- Closes a floor robot's water tank from below and carries the mop cloth.
- Frame: floor under the robot's centre; x forward, y left, z up, mm.
- Tank shell: clear ABS, with its rim at z 3.4. A crescent of mean radius 181.75 and width 16.5 reaches 56° to each side of the tail; a flat part runs forward to x -56, where it is 256 wide.
- Walls round the water, which end on the shell's rim: 1.8 thick round the crescent, 1.6 in the flat part. There the water ends at x -107, but leaves a dry bay for a magnet at (-120, -8) and reaches forward to a suction port at (-101, 16).
- The joint must hold 110 ml of water for the product's life.
- Cloth: 2 thick. It should be squeezed on the floor by about 0.3.
- Six hook tapes, 12 × 80 × 0.8, hold the cloth: three along the front at x -63.5, two at (-95, ±100) and one at (-170, 0).
- Water drips from above at x -76, y -46, 0 and 46, through 8 mm holes in the shell, and must reach the cloth.
- 150,000 a year.

A 2 mm cloth squeezed by 0.3 puts the underside at z 1.7, and the shell's rim is at 3.4. The floor is therefore a flat plate 1.7 mm thick.

It is moulded in the same clear ABS as the shell, so the two can be welded ultrasonically all round the water. A gasket with screws would need height that is not there. A plate moulded with a flat face could not be relied on to weld tight, so this one has an energy director: a 60° ridge along the middle of the walls round the water, 0.7 mm wide at its foot and 0.55 mm high, in a flash trap 1.04 mm wide and 0.2 mm deep. The ridge stands 0.35 mm above the plate's face. Ridge and trap both measure 0.21 mm² in section, so the melted ridge fills the trap and the face comes to rest on the shell's rim. The model shows the plate as moulded; `welded = True` gives it as it is in the finished tank. The plate reaches 0.6 mm past the shell's outline.

Each tape lies in a recess 0.5 mm deep with 0.3 mm of play round it. Its hooks stand 0.3 mm proud to catch the cloth, while its edges are sheltered from peeling. The plate keeps 1.2 mm there.

At each drip point a collar 7.7 mm in diameter and 1.5 mm high enters the shell's 8 mm hole. The three collars locate the floor before welding, and their 5.6 mm bores let the water fall straight onto the cloth.

The model, in CadQuery:

```python
"""Tank floor."""

import math
import cadquery as cq

WALL, THIN = 1.8, 1.6
TANK_R = 181.75
TANK_W = 16.5
TANK_A = 56
TANK_Z = 1.7
TANK_SPLIT = 3.4
TANK_FRONT = -56
WET_X = -107
TAPE_W = 12
TAPE_L = 80
TAPE_SEAT = 0.5
TAPES = [(-63.5, -84), (-63.5, 0), (-63.5, 84), (-95, -100), (-95, 100), (-170, 0)]  # three hold the pad's leading edge
TANK_MAGNET, MAGNET_BAY, DIRECTOR, FLASH_TRAP = (-120, -8), 19, 0.55, 0.2
HOOK_X = -72
HOOK_Y = 122
DRIP_X, DRIP_Y, PORT_AT = -76, [-46, 0, 46], (-101, 16)


def polar(r, angle):
    return r * math.cos(math.radians(angle)), r * math.sin(math.radians(angle))


def bar(x0, x1, y, low, high, z0, z1):
    """A bar along x, of half width low at z0 and high at z1."""
    return (
        cq.Workplane("YZ", origin=(x0, y, 0))
        .polyline([(-low, z0), (low, z0), (high, z1), (-high, z1)])
        .close()
        .extrude(x1 - x0)
    )


def half_round(at, way, low, high, z0, z1):
    """The round end of a bar that points way, of radius low at z0 and high at z1."""
    return (
        cq.Workplane("XZ")
        .polyline([(0, z0), (low, z0), (high, z1), (0, z1)])
        .close()
        .revolve(180, (0, 0), (0, 1))
        .rotate((0, 0, 0), (0, 0, 1), way - 90)
        .translate((at[0], at[1], 0))
    )


def tank_outline(grow=0):
    r, half, a = TANK_R, TANK_W / 2 + grow, 180 - TANK_A
    (x, y), (nose_x, nose_y), (tip_x, tip_y) = polar(r, a), polar(half, 25), polar(half, 75)
    nose, tip, back = (x + nose_x, y + nose_y), (x + tip_x, y + tip_y), polar(r + half, a)
    front = (TANK_FRONT + grow, HOOK_Y + 6 + grow)
    hook = (HOOK_X - 4 + grow, HOOK_Y + 8 + grow)
    return (
        cq.Workplane(origin=(0, 0, TANK_Z))
        .moveTo(*front)
        .lineTo(*hook)
        .lineTo(*nose)
        .threePointArc(tip, back)
        .threePointArc((-r - half, 0), (back[0], -back[1]))
        .threePointArc((tip[0], -tip[1]), (nose[0], -nose[1]))
        .lineTo(hook[0], -hook[1])
        .lineTo(front[0], -front[1])
        .close()
    )


def wet_part(low, high, z0, z1):
    """Of the water in the flat part; a bay keeps the magnet dry."""
    flat = (
        cq.Workplane("XZ")
        .polyline([(-200, z0), (WET_X + low, z0), (WET_X + high, z1), (-200, z1)])
        .close()
        .extrude(200, both=True)
    )
    bay = MAGNET_BAY / 2 - low, MAGNET_BAY / 2 - high, z0, z1
    port = 5 + low, 5 + high, z0, z1
    return (
        flat
        .cut(bar(TANK_MAGNET[0], WET_X + 10, TANK_MAGNET[1], *bay).union(half_round(TANK_MAGNET, 180, *bay)))
        .union(bar(WET_X - 10, PORT_AT[0], PORT_AT[1], *port).union(half_round(PORT_AT, 0, *port)))
    )


def tank_seam(low, high, z0, z1):
    """All within the middle of the wall round the water, grown by low at z0 and by high at z1."""
    half, a = TANK_W / 2 - WALL / 2, 180 - TANK_A
    size = half + low, half + high, z0, z1
    arc = (
        cq.Workplane("XZ")
        .polyline([
            (TANK_R - half - low, z0),
            (TANK_R + half + low, z0),
            (TANK_R + half + high, z1),
            (TANK_R - half - high, z1),
        ])
        .close()
        .revolve(2 * TANK_A, (0, 0), (0, 1))
        .rotate((0, 0, 0), (0, 0, 1), a)
        .union(half_round(polar(TANK_R, a), a - 90, *size))
        .union(half_round(polar(TANK_R, -a), 90 - a, *size))
    )
    disc = cq.Workplane(origin=(0, 0, z0)).circle(TANK_R).extrude(z1 - z0)
    return arc.union(wet_part(THIN / 2 + low, THIN / 2 + high, z0, z1).intersect(disc))


def director(body, face):
    """A 60 degree energy director along the middle of the seam, in a flash trap that it fills when the horn melts it."""
    tip, floor = 0.03, face - FLASH_TRAP
    foot, crest = tip + DIRECTOR * math.tan(math.radians(30)), floor + DIRECTOR
    trap = (foot + tip) * DIRECTOR / FLASH_TRAP / 2
    groove = tank_seam(trap, trap, floor, face).cut(tank_seam(-trap, -trap, floor, face))
    ridge = tank_seam(foot, tip, floor, crest).cut(tank_seam(-foot, -tip, floor, crest))
    return body.cut(groove).union(ridge)


welded = False  # the plate as moulded, with its energy director; True gives it as it is in the finished tank

drips = [(DRIP_X, y) for y in DRIP_Y]
tapes = (
    cq.Workplane(origin=(0, 0, TANK_Z))
    .pushPoints(TAPES)
    .rect(TAPE_W + 0.6, TAPE_L + 0.6)
    .extrude(TAPE_SEAT)
    .edges("|Z")
    .fillet(2.3)
)

# welded ultrasonically to the shell's rims
floor = (
    tank_outline(0.6)
    .extrude(TANK_SPLIT - TANK_Z)
    # locate it in the shell
    .union(cq.Workplane(origin=(0, 0, TANK_SPLIT)).pushPoints(drips).circle(7.7 / 2).extrude(1.5))
    .cut(cq.Workplane(origin=(0, 0, TANK_Z)).pushPoints(drips).circle(5.6 / 2).extrude(TANK_SPLIT + 1.5 - TANK_Z))
    .cut(tapes)
)
if not welded:
    floor = director(floor, TANK_SPLIT)

result = floor
```
